- Holds one drive wheel of a small indoor robot and swings with it on a pivot pin. Datum: the wheel's axle line.
- Axle: fixed, 16 mm across, with level flats 13 mm apart and 30 mm long. A separate cap, 44 mm long, presses on the lower flat. Its top lies 0.5 mm below the axle line. Four M5 screws on 15 × 28 mm, tightened to 3.5 N m, reach 10 mm past the gap.
- Pivot: 10 mm pin, level with the axle and 50 mm ahead. It runs in two bushes, 12 mm outside, with 1 mm flanges, between cheeks 30.2 mm apart.
- The cheeks' window reaches from 17 mm below the axle line to 70 mm above.
- A steel arm lies on top, 35 mm above the axle line, held by M6 screws over axle and pivot.
- Loads: 115 N at the tyre, 45 mm to the side; 160 N on the pin; 6 N m of motor torque.
- 2,000 a year.

Bore, axle seat and arm face must keep their places to each other, so all three are cut in one milled block of 6061-T6.

The block is 28 mm wide. With two 1 mm flanges that fills 30 of the 30.2 mm between the cheeks. It is 96 mm long, which leaves 8 mm ahead of the bush bore, and 46 mm high, with 5 mm under the bore.

The axle's upper flat lies in a saddle 16.1 mm wide. The step for the cap stays 1 mm clear of it, so the screws press on the flats only. Each gives about 3.5 / (0.2 × 0.005) = 3,500 N. On a flat 9.3 mm wide, 14 kN resists 14,000 × 0.0093 / 6 = 22 N m before an edge lifts, against 6 N m.

The M5 threads are 13 mm deep and the M6 threads 12 mm. Outline and arm threads are cut from above, saddle and cap threads from below. The pivot bore is reamed in a jig and has 0.5 mm lead-ins for pressing.

The model, in build123d:

```python
"""Wheel carrier. Swings on the pivot pin; the axle's upper flat lies in its saddle, and the arm on its top. The origin is in the middle of its underside."""

from build123d import *

ON_FACE = (Align.CENTER, Align.CENTER, Align.MIN)


def pair(*spots):
    """Each spot and its mirror image on the other side."""
    return [(side * x, y) for x, y in spots for side in (1, -1)]


def four(x, y):
    return pair((x, -y), (x, y))


WHEEL_D = 130
AXLE_Z = WHEEL_D / 2
AXLE_D = 16
AXLE_FLATS = 13
CARRIER_W, CARRIER_L, CARRIER_H, CARRIER_R, CARRIER_Y = 28, 96, 46, 3, -16
CLAMP_L = 44
CLAMP_GAP = 1
CLAMP_PITCH = (15, 28)
CLAMP_THREAD = 13
CLAMP_DRILL = 17
SADDLE_W, SADDLE_H = AXLE_D + 0.1, (AXLE_FLATS - CLAMP_GAP) / 2
EDGE = 0.5  # lead-in chamfers
CASTER_H = 100
PIVOT_Y = -50
BUSH_D = 12
ARM_SCREWS, ARM_THREAD, ARM_DRILL = (PIVOT_Y, 0), 12, 16
CARRIER_Z = CASTER_H - CARRIER_H
CLAMP_Z = AXLE_Z + CLAMP_GAP / 2 - CARRIER_Z  # the step for the clamp, above the carrier's underside


def drilled(d, drill, thread, depth):
    """A blind tapped hole below the origin: the thread, then the tap drill and its point."""
    with BuildPart() as hole:
        with BuildSketch(Plane.XZ):
            Polygon((0, 0), (0, -depth - 0.3 * drill), (drill / 2, -depth), (drill / 2, -thread), (d / 2, -thread), (d / 2, 0), align=None)
        revolve(axis=Axis.Z)
    return hole.part


CLAMP_HOLES = four(CLAMP_PITCH[0] / 2, CLAMP_PITCH[1] / 2)
CARRIER_PIVOT, CARRIER_TAPS = (PIVOT_Y - CARRIER_Y, AXLE_Z - CARRIER_Z), [(0, y - CARRIER_Y) for y in ARM_SCREWS]


def cross_bore(d, length):
    """A bore along X through the origin, with a lead-in at each mouth."""
    r, end = d / 2, length / 2
    with BuildPart() as bore:
        with BuildSketch():
            Polygon((-end, 0), (end, 0), (end, r + EDGE), (end - EDGE, r), (EDGE - end, r), (-end, r + EDGE), align=None)
        revolve(axis=Axis.X)
    return bore.part


with BuildPart() as carrier:
    with BuildSketch():
        RectangleRounded(CARRIER_W, CARRIER_L, CARRIER_R)
    extrude(amount=CARRIER_H)
    chamfer(carrier.faces().sort_by(Axis.Z)[-1].edges(), EDGE)
    with Locations((0, -CARRIER_Y)):
        Box(CARRIER_W, CLAMP_L + 1, CLAMP_Z, align=ON_FACE, mode=Mode.SUBTRACT)
        Box(CARRIER_W, SADDLE_W, CLAMP_Z + SADDLE_H, align=ON_FACE, mode=Mode.SUBTRACT)
        with Locations(*(Location((x, y, CLAMP_Z), (180, 0, 0)) for x, y in CLAMP_HOLES)):
            add(drilled(5, 4.2, CLAMP_THREAD, CLAMP_DRILL), mode=Mode.SUBTRACT)
    with Locations(*((x, y, CARRIER_H) for x, y in CARRIER_TAPS)):
        add(drilled(6, 5, ARM_THREAD, ARM_DRILL), mode=Mode.SUBTRACT)
    with Locations((0, *CARRIER_PIVOT)):
        add(cross_bore(BUSH_D, CARRIER_W), mode=Mode.SUBTRACT)

result = carrier.part
```
